A toothed belt drives the hollow input shaft of a robot's gearbox, and this part sits on the shaft's end. z = 0 is that end, z points away from the gearbox.
- Shaft: 54 mm outside, 36 mm bore, six M4 threads on a 45 mm circle.
- Belt: HTD 5M, 15 mm wide, its middle at z = 11.5.
- The motor's pulley has 32 teeth and side flanges. The gearbox must turn at 0.8 of the motor's speed.
- In half of them a cable tube 34 mm across, which does not turn with the shaft, passes through the middle.
- Torque 3 N m continuous, about 6 N m peak, at up to 3,700 rpm.
- Static charge drains through the motor's pulley, so this part need not conduct; the space is dry and closed.
- 400 a year.

The ratio sets the teeth: 32 / 0.8 = 40, with a pitch diameter of 40 × 5 / π = 63.7 mm. HTD bar is sold with the teeth already formed, so the pulley is sawn from 6061 bar, turned and drilled. No tooth cutting is needed.

It has no flanges, because the motor's pulley already guides the belt. The toothed length runs from z = −2 to 20, while the belt covers 4 to 19.

A 54 mm recess, 2 mm deep, centres the pulley on the shaft. About 2 mm of metal remains between it and the tooth roots. The 36 mm bore continues the shaft's own and clears the tube by 1 mm all round.

Six M4 screws pass through the full length and clamp it by its face. The belt's pull from torque is only 3 / 0.0318 = 94 N, and about 6 / 0.0318 = 189 N at the peak. Hard anodising protects the aluminium teeth from wear.

The model, in build123d:

```python
"""Pulley with 40 teeth, for the gearbox of size 32."""

import math
from collections import namedtuple
from build123d import *

LEAD = 0.5  # lead-in chamfers
MARK_D, MARK_DEEP = 3, 2  # drilled marks; this part has none
PITCH = {3: 0.5, 4: 0.7, 5: 0.8, 6: 1.0, 12: 1.0}
CLEAR = {3: 3.4, 4: 4.5, 5: 5.5, 6: 6.6}
POINT, JIG_POINT = math.tan(math.radians(20)), math.tan(math.radians(31))  # of a 140 and a 118 degree drill
Gear = namedtuple("Gear", "size ratio od ft pcd n m body outz outd opcd on om pin back ind ipcd im inz bore rated tilt grams")
GEAR_32 = Gear(32, 100, 142, 11, 132, 12, 5, 115, 42, 97, 68, 12, 6, 5, 80, 54, 45, 4, 9, 36, 178, 580, 3600)
Tooth = namedtuple("Tooth", "high r blend")  # the round HTD tooth or groove, and the radius that leads into it
Belt = namedtuple("Belt", "pitch w land back tooth groove hub rim")
HTD_5 = Belt(5, 15, 0.57, 1.17, Tooth(2.06, 1.49, 0.43), Tooth(2.2, 1.65, 0.48), 8, 1.5)
Wheel = namedtuple("Wheel", "gear belt teeth track top")  # pulleys on the reducers; track: the belt's middle
WHEEL_32 = Wheel(GEAR_32, HTD_5, 40, 11.5, 20)
COLLAR = 2  # over the input shaft
Z = Vector(0, 0, 1)


def frame(at, z, x=None):
    return Plane(at, x_dir=x, z_dir=z).location


def spot(place, x=0, y=0, z=0):
    return (place * Pos(x, y, z)).position


def circle(place, pcd, n, z=0, start=0):
    return [spot(place * Rot(0, 0, start + 360 * k / n), pcd / 2, 0, z) for k in range(n)]


Bore = namedtuple("Bore", "at way d depth lead", defaults=(0,))
Tapped = namedtuple("Tapped", "spots way m depth through", defaults=(False,))
Drilled = namedtuple("Drilled", "spots way d depth sink_d sink", defaults=(0, 0))  # spots: under the screw heads
Reamed = namedtuple("Reamed", "spots way d depth")
Marked = namedtuple("Marked", "spots way d depth", defaults=(MARK_D, MARK_DEEP))


def turned(profile):
    """A solid about z from (diameter, z) corners."""
    with BuildPart() as solid:
        with BuildSketch(Plane.XZ):
            with BuildLine():
                Polyline([(d / 2, z) for d, z in profile], close=True)
            make_face()
        revolve(axis=Axis.Z)
    return solid.part


def cut(*features):
    """Takes bores and holes out of the part being built."""
    for f in features:
        if isinstance(f, Bore):
            mouth = [(f.d + 2 * f.lead, 0), (f.d, -f.lead)] if f.lead else [(f.d, 0)]
            profile = [*mouth, (f.d, -f.depth), (0, -f.depth)]
        elif isinstance(f, Tapped) and not f.through:
            core, low = f.m - PITCH[f.m], f.depth + 3 * PITCH[f.m]
            profile = [(f.m, 0), (f.m, -f.depth), (core, -f.depth), (core, -low), (0, -low - core / 2 * POINT)]
        elif isinstance(f, Marked):
            profile = [(f.d, 1), (f.d, -f.depth), (0, -f.depth - f.d / 2 * JIG_POINT)]
        elif isinstance(f, Reamed):
            low = f.depth + 1
            profile = [(f.d, 0), (f.d, -f.depth), (f.d - 0.2, -f.depth), (f.d - 0.2, -low), (0, -low - (f.d - 0.2) / 2 * POINT)]
        else:
            d = f.m if isinstance(f, Tapped) else f.d
            sunk = [(f.sink_d, f.sink), (f.sink_d, 0)] if getattr(f, "sink", 0) else []
            profile = [*sunk, (d, 0), (d, -f.depth), (0, -f.depth)]
        with Locations(*[frame(p, f.way) for p in ([f.at] if isinstance(f, Bore) else f.spots)]):
            add(turned([(0, profile[0][1]), *profile]), mode=Mode.SUBTRACT)


def pitch_r(pulley):
    return pulley.teeth * pulley.belt.pitch / (2 * math.pi)


def mouth(d, face, floor):
    """Corners of a bore from its chamfered mouth down to its floor."""
    return [(d + 2 * LEAD, face), (d, face + math.copysign(LEAD, floor - face)), (d, floor)]


def tip_r(pulley):
    return pitch_r(pulley) - pulley.belt.land


def pulley_section(pulley):
    """The section of HTD pulley bar: round grooves that flare into rounded tips."""
    groove = pulley.belt.groove
    with BuildSketch() as section:
        Circle(tip_r(pulley))
        with PolarLocations(tip_r(pulley) - groove.high + groove.r, pulley.teeth):
            Circle(groove.r, mode=Mode.SUBTRACT)
        fillet(section.vertices().filter_by(lambda v: Vector(v).length > tip_r(pulley) - 0.01), groove.blend)
    return section.sketch


def wheel_bore(wheel):
    gear = wheel.gear
    return [*mouth(gear.ind, -COLLAR, 0), (gear.bore, 0), (gear.bore, wheel.top - LEAD), (gear.bore + 2 * LEAD, wheel.top)]


def wheel_holes(wheel):
    return Drilled(circle(Pos(), wheel.gear.ipcd, 6, wheel.top), Z, CLEAR[wheel.gear.im], wheel.top)


wheel = WHEEL_32

# wider than its belt, which the flanges of the motor's pulley guide
with BuildPart() as pulley:
    extrude(Pos(0, 0, -COLLAR) * pulley_section(wheel), amount=COLLAR + wheel.top)
    add(turned([(0, -COLLAR), *wheel_bore(wheel), (0, wheel.top)]), mode=Mode.SUBTRACT)
    cut(wheel_holes(wheel))

result = pulley.part
```
